A camera hangs from one side of its pan unit. This upright carries the tilt motor and reducer, and encloses the belt between them. Heights are from the tilt axis, depths from the camera-side face.

- Reducer, camera side: 36 pilot, 3 long; four M3 screws on a 45 circle, at 45°. Its 6 mm shaft reaches 17 deep.
- Motor, camera side, nominally 100 up: 22 pilot, four M3 threads on a 31 square. It must slide 4 down to fit the belt and 1.5 up to tighten it.
- Pulleys 16 over their flanges; belt 6 wide.
- Top plate at 123.5: two M4, 22.5 either side, 9.5 deep.
- Side gussets, 54 apart: M3 at 76 and 102 up, 9.5 deep.
- Outer cover: M3 at 30 and 64 up, 20 either side.
- Datum switch on one edge, 6 up: M3 at 4 and 11 deep.
- The camera bends it sideways with 12.5 N m.
- Ten a year.

Since the belt must run inside, the arm is a 19 mm plate of 6061 with a pocket milled in its outer side, 22 wide and 14 deep. The pulleys' flanges have 3 mm all round, and a thin cover can close it flat.

The outline is 54 wide to suit the gussets, with a round end about the tilt axis. The reducer's pilot is bored 3.2 deep in the camera side, which leaves 1.85 of web under it inside the pocket. The four reducer screws go into full metal beside the pocket, 10 deep.

The motor's pilot, shaft and screws all get slots 5.5 longer than their width, so it can slide for the belt. Its screw heads sit in sunk slots that leave 8 of grip.

Those slots make the weakest section. If only the outer 8.2 on each side counts, 12.5 N m gives 12,500 / (2 x 8.2 x 19² / 6), about 13 MPa.

The remaining screws enter the edges and outer face.

CAD program (CadQuery, mm):

```python
"""Yoke arm. Its origin lies on the tilt axis, on the outer face; the belt runs in a pocket there"""

import cadquery as cq

PITCH = {2.5: 0.45, 3: 0.5, 4: 0.7, 5: 0.8, 6: 1, 8: 1.25}
TAP_DRILL = {2.5: 2.05, 3: 2.5, 4: 3.3, 5: 4.2, 6: 5, 8: 6.8}
CLEARANCE = {2.5: 2.9, 3: 3.4, 4: 4.5, 5: 5.5, 6: 6.6, 8: 9}
COUNTERBORE = {3: 6.5, 4: 8, 5: 10, 6: 11}
T3_8 = 9.53
T3_4 = 19.05
LEAD_IN = 0.5  # chamfer on seats and spigots
NEMA17_SHORT = (42, 40, 31, 3, 22, 5, 18)
FLANGE_T = 11
PAN_L = 50
WAVE_OUT = 20
WAVE_PILOT = 36
WAVE_PCD = 45
OUTPUT_T = 9
YOKE_W = 54
TILT_BELOW = 223
TILT_BELT_SPAN = 100
YOKE_BOLT = 22.5
YOKE_Z = -FLANGE_T - PAN_L - WAVE_OUT - OUTPUT_T - T3_8
YOKE_H = TILT_BELOW + YOKE_Z
YOKE_COVER_BOLTS = [(x, y) for x in (-20, 20) for y in (30, 64)]
GUSSET_ARM_BOLTS = (76, 102)
SWITCH_BOLTS = (-7, 0)


def tapped(at, size, depth):
    """Tapped holes at the points of a workplane that looks into the piece. Threads are plain, at their major diameter."""
    drill = at.circle(TAP_DRILL[size] / 2).extrude(depth + 3 * PITCH[size])
    thread = at.circle(size / 2).extrude(depth)
    return drill.union(thread)


TILT_SWITCH_Y, TILT_SWITCH_Z, TILT_MOTOR_GRIP, YOKE_POCKET = 6, T3_4 - 4, 8, 14
TILT_SLACK, TILT_TAKE_UP, YOKE_BORE, PILOT_DEPTH = 4, 1.5, 18, 3.2  # the motor slides in to take its belt over the flanges, and out to tighten it
TILT_TRAVEL = TILT_SLACK + TILT_TAKE_UP
TILT_SLOT_Y = TILT_BELT_SPAN + (TILT_TAKE_UP - TILT_SLACK) / 2


def tilt_slot(at, width, depth):
    return at.slot2D(TILT_TRAVEL + width, width, 90).extrude(depth)


# outline, with the seat and its lead-in
body = (
    cq.Workplane("XY")
    .moveTo(-YOKE_W / 2, 0)
    .threePointArc((0, -YOKE_W / 2), (YOKE_W / 2, 0))
    .lineTo(YOKE_W / 2, YOKE_H)
    .lineTo(-YOKE_W / 2, YOKE_H)
    .close()
    .extrude(T3_4)
)
body = body.cut(cq.Workplane("XY", origin=(0, 0, T3_4)).circle(WAVE_PILOT / 2).extrude(-PILOT_DEPTH))
body = body.faces(">Z").edges(cq.selectors.RadiusNthSelector(0)).chamfer(LEAD_IN)

# belt pocket and bore
belt_run = TILT_BELT_SPAN + TILT_TAKE_UP
body = body.cut(cq.Workplane("XY", origin=(0, belt_run / 2, 0)).slot2D(belt_run + 22, 22, 90).extrude(YOKE_POCKET))
body = body.cut(cq.Workplane("XY").circle(YOKE_BORE / 2).extrude(T3_4))

# motor slots
motor = cq.Workplane("XY", origin=(0, TILT_SLOT_Y, 0))
motor_top = cq.Workplane("XY", origin=(0, TILT_SLOT_Y, T3_4))
motor_bolts = motor.rarray(NEMA17_SHORT[2], NEMA17_SHORT[2], 2, 2)
body = (
    body.cut(tilt_slot(motor_top, NEMA17_SHORT[4] + 0.2, -PILOT_DEPTH))  # NEMA 17 pilot
    .cut(tilt_slot(motor, YOKE_BORE, T3_4))
    .cut(tilt_slot(motor_bolts, CLEARANCE[3], T3_4))
    .cut(tilt_slot(motor_bolts, COUNTERBORE[3], T3_4 - TILT_MOTOR_GRIP))
)

# tapped holes
top = cq.Workplane("YX", origin=(0, 0, T3_4))
end = cq.Workplane("XZ", origin=(0, YOKE_H, T3_4 / 2))
left = cq.Workplane("YZ", origin=(-YOKE_W / 2, 0, T3_4 / 2))
right = cq.Workplane("ZY", origin=(YOKE_W / 2, 0, T3_4 / 2))
switch = cq.Workplane("YZ", origin=(-YOKE_W / 2, TILT_SWITCH_Y, TILT_SWITCH_Z))
body = (
    body.cut(tapped(top.polarArray(WAVE_PCD / 2, 45, 360, 4), 3, 10))
    .cut(tapped(cq.Workplane("XY").pushPoints(YOKE_COVER_BOLTS), 3, 6))
    .cut(tapped(end.pushPoints([(-YOKE_BOLT, 0), (YOKE_BOLT, 0)]), 4, 12))
    .cut(tapped(left.pushPoints([(y, 0) for y in GUSSET_ARM_BOLTS]), 3, 6))
    .cut(tapped(right.pushPoints([(0, y) for y in GUSSET_ARM_BOLTS]), 3, 6))
    .cut(tapped(switch.pushPoints([(0, z) for z in SWITCH_BOLTS]), 3, 5))
)

result = body
```
